The free end of a robot's main beam is an open steel tube, 200 mm wide and 100 mm high. Along both sides its top is milled 3 mm lower, as seats for guide rails. It needs a cover that hides the sawn edge. There are two M4 threads in the beam's underside, 12 mm from the end and 60 mm to either side of the middle. On top of the beam, a belt's tensioning screw stands out past the end and must stay free for a key, so nothing may rise above the beam's top face. No load but a knock. One per robot, 300 a year.

At 300 a year a folded cap needs no tool of its own, and steel takes knocks. I use 1.5 mm DC01, laser-cut as an end face with three flaps, bent and painted.

The flaps cover both sides and the underside; the top stays open and ends level with the beam's top face, 3 mm above the rail seats, which leaves the tensioning screw free. Each side has 1.5 mm of play on the 200 mm tube: a rolled tube may be 1% over its width, so 1 mm a side, and paint and bending error take about 0.5 mm more. With only 0.3 mm of play the cap would be 0.7 mm a side too tight for such a beam, even before paint and bending error. The cap is 42 mm deep and overlaps the beam by 37.5 mm, so the cut edge is well covered.

The lower flap lies against the underside and has two 4.5 mm holes for the M4 screws, out of sight from above. It is narrower than the end face, so it clears the side flaps when bent.

The model, in build123d:

```python
"""Traverse cap, drawn in its place on the robot.

x runs along the beam to its free end at 1528, y across it from its middle, z up; the beam's underside lies at z = 326.
"""

import math
from build123d import *

def grid(firsts, seconds):
    return [(a, b) for a in firsts for b in seconds]


def pair(half, middle=0):
    return (middle - half, middle + half)


CLEAR = {3: 3.4, 4: 4.5, 5: 5.5, 6: 6.6, 8: 9, 10: 11, 16: 17.5}
SHEET = 1.5
BEAM_X = (-450, 1528)
BEAM_W = 200
BEAM_Z = (326, 426)
CAP_DEPTH, CAP_GAP = 42, 1.5  # the gap takes a tube 1% over its width, paint and bending error
CAP_SCREWS = grid([BEAM_X[1] - 12], pair(60))
ALONG = {"X": Vector(1, 0, 0), "Y": Vector(0, 1, 0), "Z": Vector(0, 0, 1)}
CUT = Mode.SUBTRACT


def spot(axis, place, at):
    a, b = place
    return Vector({"X": (at, a, b), "Y": (a, at, b), "Z": (a, b, at)}[axis])


def across(axis, at):
    return {"X": Plane.YZ.offset(at), "Y": Plane.XZ.offset(-at), "Z": Plane.XY.offset(at)}[axis]


def line_through(corners, closed=True):
    """Straights through the corners; a corner with a third number is rounded to that radius."""
    points, turns = [Vector(*c[:2]) for c in corners], []
    for k, (corner, here) in enumerate(zip(corners, points)):
        if len(corner) < 3 or not corner[2]:
            turns.append([here])
            continue
        back, on = (points[k - 1] - here).normalized(), (points[(k + 1) % len(points)] - here).normalized()
        half, radius = math.acos(back.dot(on)) / 2, corner[2]
        turns.append([here + back * radius / math.tan(half), here + (back + on).normalized() * (radius / math.sin(half) - radius), here + on * radius / math.tan(half)])
    edges = []
    for turn, following in zip(turns, turns[1:] + [turns[0] if closed else None]):
        if len(turn) == 3:
            edges.append(Edge.make_three_point_arc(*turn))
        if following and (turn[-1] - following[0]).length > 1e-6:
            edges.append(Edge.make_line(turn[-1], following[0]))
    return Wire(edges)


def prism(axis, corners, span, mode=Mode.ADD):
    """An outline, extruded along the axis over the span."""
    extrude(across(axis, min(span)) * Face(line_through(corners)), amount=abs(span[1] - span[0]), dir=ALONG[axis], mode=mode)


def rounds(axis, places, d, span, mode=Mode.ADD):
    add([Solid.make_cylinder(d / 2, abs(span[1] - span[0]), Plane(spot(axis, p, min(span)), z_dir=ALONG[axis])) for p in places], mode=mode)


def holes(axis, places, d, span):
    rounds(axis, places, d, span, CUT)


def folded(axis, path, span, t=SHEET):
    """Sheet with one face along the path and the metal on its left, bent at each corner to an inside radius of one thickness."""
    points = [Vector(*p) for p in path]
    lefts = [Vector(-(b - a).Y, (b - a).X).normalized() for a, b in zip(points, points[1:])]
    near, far = [], []
    for k, p in enumerate(points):
        before, after = lefts[max(k - 1, 0)], lefts[min(k, len(lefts) - 1)]
        q, turn = p + (before + after) * t / (1 + before.dot(after)), before.cross(after).Z
        near.append((p.X, p.Y, 0 if abs(turn) < 1e-9 else 2 * t if turn > 0 else t))
        far.append((q.X, q.Y, 0 if abs(turn) < 1e-9 else t if turn > 0 else 2 * t))
    prism(axis, near + far[::-1], span)


face = BEAM_X[1] + 2 * SHEET + CAP_GAP
rim, half, under = face - CAP_DEPTH, BEAM_W / 2 + SHEET + CAP_GAP, BEAM_Z[0] - SHEET
with BuildPart() as cap:
    folded("Z", [(rim, -half), (face, -half), (face, half), (rim, half)], (under + 2 * SHEET, BEAM_Z[1]))
    folded("Y", [(rim, under), (face, under), (face, BEAM_Z[1])], pair(half - 3 * SHEET))
    holes("Z", CAP_SCREWS, CLEAR[4], (under, BEAM_Z[0]))

result = cap.part
```
